Two electric motors stand shaft down on this shelf and drive one upright gear shaft between them. The shelf spans a narrow steel frame.

Datum: the upright shaft's axis at the motors' mounting face; x across, y along, z up, in mm.

- Motors at y ±40: 63.5 across (caps 64), 1.3 kg each, pilot 19, two 10-32 screws at x ±25.4. Torque: up to 1 N m each.
- A 17.8 mm pinion on each motor shaft must pass through the shelf.
- The shaft's top bearing, flanged, 8 × 16 × 5, sits on the datum axis, inserted from below; up to 400 N sideways.
- A gear 66 across turns with its top 8 below the mounting face.
- Frame legs have inner faces 73 apart. M4 screws come through them at y ±56, z 17.
- The shelf slides in from one end, after painting.
- Two per vehicle; one vehicle built.

The gears need motors and bearing in one plane at true centres, and the frame offers screws only at its sides. A channel does both: a flat floor with two flanges folded up. It is 3 mm S235, laser-cut and bent, with a 3 mm inside radius.

The bearing seat and both motor pilots are reamed in one jig after folding, so the 40 mm gear centres do not depend on the bends. The four motor screw holes are drilled in that jig too, true to the pilots, since the screws have only 0.2 mm of play each way. The pilot holes, 19.05 mm, also let the pinions through.

Outside width is 72.5 mm, 0.25 short a side, so the shelf slides in and its screws draw the frame up to it. Inside, 66.5 mm remains for the 63.5 mm motors, but the bends leave only 60.5 mm of flat floor. The motors' faces are 61.5 mm across inside a 1 mm bevel, so on whole bends they would ride 0.04 mm off the floor. They overhang the flat for only 11 mm a side, so a window 20 mm long is laser-cut out of the bend there, on both sides of each motor, before folding. The windows start 30 mm from the shelf's centre line, which leaves 2 mm of floor beside each motor screw hole and just clears the screw's 9.2 mm head. Floor and flange stay joined along 110 mm of each bend. Flanges rise 27 mm, which puts 10 mm above the screws' centres; their 5.4 mm holes take clinch nuts, since nobody can hold a nut behind a motor. At 150 mm long, the shelf reaches just past both motors.

The model, in build123d:

```python
"""Motor shelf. A bent channel whose floor lies under the origin; the inside radius is one thickness."""

from collections import namedtuple
from math import cos, radians, tan
from build123d import *

PRESS = 0.012
T = 3
GAP = 73
INSIDE = GAP / 2
SHELF_HALF = INSIDE - 0.25
SHELF_Z, SHELF_L, SHELF_FLANGE, SHELF_SCREW_Y, SHELF_SCREW_Z = 162, 150, 27, 56, 179
Gear = namedtuple("Gear", "module teeth shift helix backlash")
PINION, SPUR = Gear(1, 15, 0.4, 0, 0.08), Gear(1, 65, -0.4, 0, 0.08)            # the pinion passes the motor's pilot hole


def pitch_r(gear):
    return gear.module * gear.teeth / cos(radians(gear.helix)) / 2


MOTOR_PILOT = 19
MOTOR_PCD = 50.8
MOTOR_Y = pitch_r(PINION) + pitch_r(SPUR)
TOP_BEARING = (8, 16, 5)
NZ = (0, 0, -1)
SIDES = (-1, 1)
THREAD_PITCH = {3: 0.5, 4: 0.7, 5: 0.8, 6: 1, 8: 1.25, 12: 1.75}
Drilled = namedtuple("Drilled", "at along d depth blind tap sink ream pitch", defaults=(False, 0, 0, False, 0))


def turned(profile, plane=Plane.XZ, mode=Mode.ADD):
    """Revolves (radius, height) corners about the plane's upright axis."""
    with BuildSketch(plane) as section:
        with BuildLine():
            Polyline(*profile, close=True)
        make_face()
    revolve(section.sketch, Axis(plane.origin, plane.y_dir), mode=mode)


def drill(holes):
    for h in holes:
        r = (h.d - (h.pitch or THREAD_PITCH[h.d]) if h.tap else h.d) / 2
        mouth = [(h.sink / 2, 0), (r, h.sink / 2 - r)] if h.sink else [(h.d / 2, 0), (h.d / 2, h.tap), (r, h.tap)] if 0 < h.tap < h.depth else [(h.d / 2, 0)]
        end = h.d / 2 if h.tap >= h.depth else r
        frame = Plane(h.at, z_dir=h.along)
        section = Plane(h.at, x_dir=frame.x_dir, z_dir=-frame.y_dir)
        turned([(0, 0), *mouth, (end, h.depth), (0, h.depth + h.blind * r / tan(radians(59)))], section, Mode.SUBTRACT)


CLINCH_HOLE = 5.4
BEND_WINDOW = (30, 20, 4)  # beside each motor, whose face is wider than the flat floor; from the centre line, length, top
MOTOR_SCREWS = [(a * MOTOR_PCD / 2, s * MOTOR_Y) for s in SIDES for a in SIDES]
SHELF_HOLES = [Drilled((0, 0, 0), NZ, TOP_BEARING[1] - PRESS, T, ream=True)] + [
    Drilled((0, s * MOTOR_Y, 0), NZ, MOTOR_PILOT + 0.05, T, ream=True) for s in SIDES] + [
    Drilled((*p, 0), NZ, 5.3, T) for p in MOTOR_SCREWS] + [  # drilled after folding, in the jig that reams the pilots
    Drilled((a * SHELF_HALF, s * SHELF_SCREW_Y, SHELF_SCREW_Z - SHELF_Z), (-a, 0, 0), CLINCH_HOLE, T) for s in SIDES for a in SIDES]

with BuildPart() as shelf:
    with BuildSketch(Plane.XZ):
        for inset, mode in ((0, Mode.ADD), (T, Mode.SUBTRACT)):
            with Locations((0, inset - T)):
                RectangleRounded(2 * (SHELF_HALF - inset), GAP, 2 * T - inset, align=(Align.CENTER, Align.MIN), mode=mode)
        with Locations((0, SHELF_FLANGE)):
            Rectangle(GAP, GAP, align=(Align.CENTER, Align.MIN), mode=Mode.SUBTRACT)
    extrude(amount=SHELF_L / 2, both=True)
    edge, length, top = BEND_WINDOW
    with Locations([(a * SHELF_HALF, s * MOTOR_Y, top) for s in SIDES for a in SIDES]):
        Box(2 * (SHELF_HALF - edge), length, top + 2 * T, align=(Align.CENTER, Align.CENTER, Align.MAX), mode=Mode.SUBTRACT)
    drill(SHELF_HOLES)

result = shelf.part
```
